- Sides and roof of the cooling duct behind a wall-hung outdoor inverter.
- Datum (mm): x forward from the box's back face, y right seen from the front, z up.
- Box: 402 wide, top at z 696, corners R20. M5 screws come through its back at y ±50 and ±150, z 679, and at y ±191, z 243.5.
- Rear sheet: aluminium, the same outline down to z 206, at x −90. The unit hangs by it, so this part passes on three times 33.6 kg, 990 N.
- Heat sink and castings fill y −190 to 182, z 257.5 to 668.5.
- Fan tray: slides in from the right, underside at z 207.5, fans up to z 234. Its end, turned up outside to z 252, takes M4 screws at x −66 and −22, z 244. Its far end is screwed from below at the same x, y −188.5. Wires trail out at x −11 while it is drawn.
- 50,000 a year.

Air must stay in the duct and the unit's weight must cross it, so sides and roof are one strip of 1.5 mm 5052-H32, welded to the rear sheet. It is cut flat by laser; flanges are folded first, then the two R20 corners are rolled. The flanges keep to the straight runs, since an inward flange would buckle in a corner. Where they stop, the strip ends 3 mm short of the box. That leaves a slit about 37 mm long round each corner, above the heat sink, where the air has already done its work, and one 5 mm long just above the tray on the left.

Six pressed-in M5 nuts join it to the box. If they share evenly, each takes 990 / 6 = 165 N. The flanges are 24 mm deep at the nuts. Beside the castings they narrow to 10 mm, which leaves 1 mm to the nearest one.

The right side ends at z 236, so the fans pass 2 mm below its edge. A notch above that hatch lets the wires out while the tray is drawn, and the tray's upturned end covers it afterwards. On the left, a return 21 mm wide carries the tray's far end. Its 5.5 mm holes give the M4 screws room to find their nuts.

The part in OpenSCAD (millimetres):

```openscad
// Shroud band.

$fn = 96;
eps = 0.01;

function row(middle, pitch, count) = [for (k = [0 : count - 1]) middle + pitch * (k - (count - 1) / 2)];
function grid(across, up) = [for (b = up, a = across) [a, b]];

CLINCH_HOLE_M4 = 5.4;
CLINCH_HOLE_M5 = 6.4;
BOX_W = 402;
BOX_TOP = 696;
BOX_R = 20;
SHROUD_DEPTH = 90;
SHROUD_BOTTOM = 206;
SHROUD_T = 1.5;
SHROUD_RETURN = 21;
SHROUD_FLANGE = 10;
SHROUD_EAR = 24;
TRAY_Z = SHROUD_BOTTOM + SHROUD_T;
TRAY_TOP = TRAY_Z + SHROUD_T;
SHROUD_EAR_Z = [214, 254];
EAR_SCREWS = grid(row(0, BOX_W - 20, 2), [243.5]);
SHROUD_SCREWS = concat(grid(row(0, 100, 4), [BOX_TOP - 17]), EAR_SCREWS);
TRAY_R = 3;
HATCH_TOP = 236;
TRAY_END_TOP = 252;
TRAY_SCREW_X = [-66, -22];
RETURN_HOLE = 5.5;
TRAY_SCREWS = grid(TRAY_SCREW_X, [-188.5]);
TRAY_END_SCREWS = grid(TRAY_SCREW_X, [(HATCH_TOP + TRAY_END_TOP) / 2]);
HATCH_NOTCH = [-15, -7, HATCH_TOP - 8, HATCH_TOP + 12];  // the fans' wires pass it while the tray is drawn out; the tray's end covers it

half = BOX_W / 2;
bend = 2 * SHROUD_T;

// span: left, right, bottom, top
module panel(span, radius = 0) {
    offset(r = radius)
        translate([span[0] + radius, span[2] + radius])
            square([span[1] - span[0] - 2 * radius, span[3] - span[2] - 2 * radius]);
}

module discs(spots, d) {
    for (p = spots) translate(p) circle(d = d);
}

// Extrudes a YZ profile along +x, starting at x.
module along_x(x, length) {
    translate([x, 0, 0]) rotate([90, 0, 90]) linear_extrude(length) children();
}

module bend_outline(inset) {
    hull() {
        translate([-bend, -bend]) circle(bend - inset);
        polygon([
            [-inset, -SHROUD_EAR - inset],
            [-2 * bend - inset, -SHROUD_EAR - inset],
            [-2 * bend - inset, -inset]
        ]);
    }
}

// Section of a bent sheet, its outer corner at the origin.
module folded() {
    difference() {
        bend_outline(0);
        bend_outline(SHROUD_T);
    }
}

module shroud_outline(inset) {
    hull() for (hand = [-1, 1]) {
        translate([hand * (half - BOX_R), BOX_TOP - BOX_R]) circle(BOX_R - inset);
        translate([hand * (half - bend), SHROUD_BOTTOM + bend]) circle(bend - inset);
    }
}

// turned in against the box's back, along the straight runs only
module flanges() {
    difference() {
        for (side = [0, 1])
            mirror([0, side, 0])
                translate([0, half, SHROUD_EAR_Z[0]])
                    linear_extrude(BOX_TOP - BOX_R - bend - SHROUD_EAR_Z[0]) folded();
        along_x(-bend, bend + eps)
            panel([SHROUD_FLANGE - half, half - SHROUD_FLANGE, SHROUD_EAR_Z[1], BOX_TOP]);
    }
    translate([0, 0, BOX_TOP])
        rotate([90, 0, 0])
            linear_extrude(2 * (half - BOX_R - bend), center = true) folded();
}

module band() {
    difference() {
        union() {
            along_x(-SHROUD_DEPTH, SHROUD_DEPTH - bend)
                difference() {
                    shroud_outline(0);
                    shroud_outline(SHROUD_T);
                    panel([SHROUD_RETURN - half, half - SHROUD_RETURN, SHROUD_BOTTOM - eps, TRAY_TOP]);
                }
            flanges();
        }

        along_x(-SHROUD_DEPTH - eps, SHROUD_DEPTH + 2 * eps)
            panel([0, BOX_W, SHROUD_BOTTOM - eps, HATCH_TOP]);

        translate([0, half + eps, 0])
            rotate([90, 0, 0])
                linear_extrude(SHROUD_T + 2 * eps) {
                    discs(TRAY_END_SCREWS, CLINCH_HOLE_M4);
                    panel(HATCH_NOTCH, TRAY_R);
                }

        along_x(-SHROUD_T - eps, SHROUD_T + 2 * eps)
            discs(SHROUD_SCREWS, CLINCH_HOLE_M5);

        translate([0, 0, SHROUD_BOTTOM - eps])
            linear_extrude(SHROUD_T + 2 * eps)
                discs(TRAY_SCREWS, RETURN_HOLE);
    }
}

band();
```
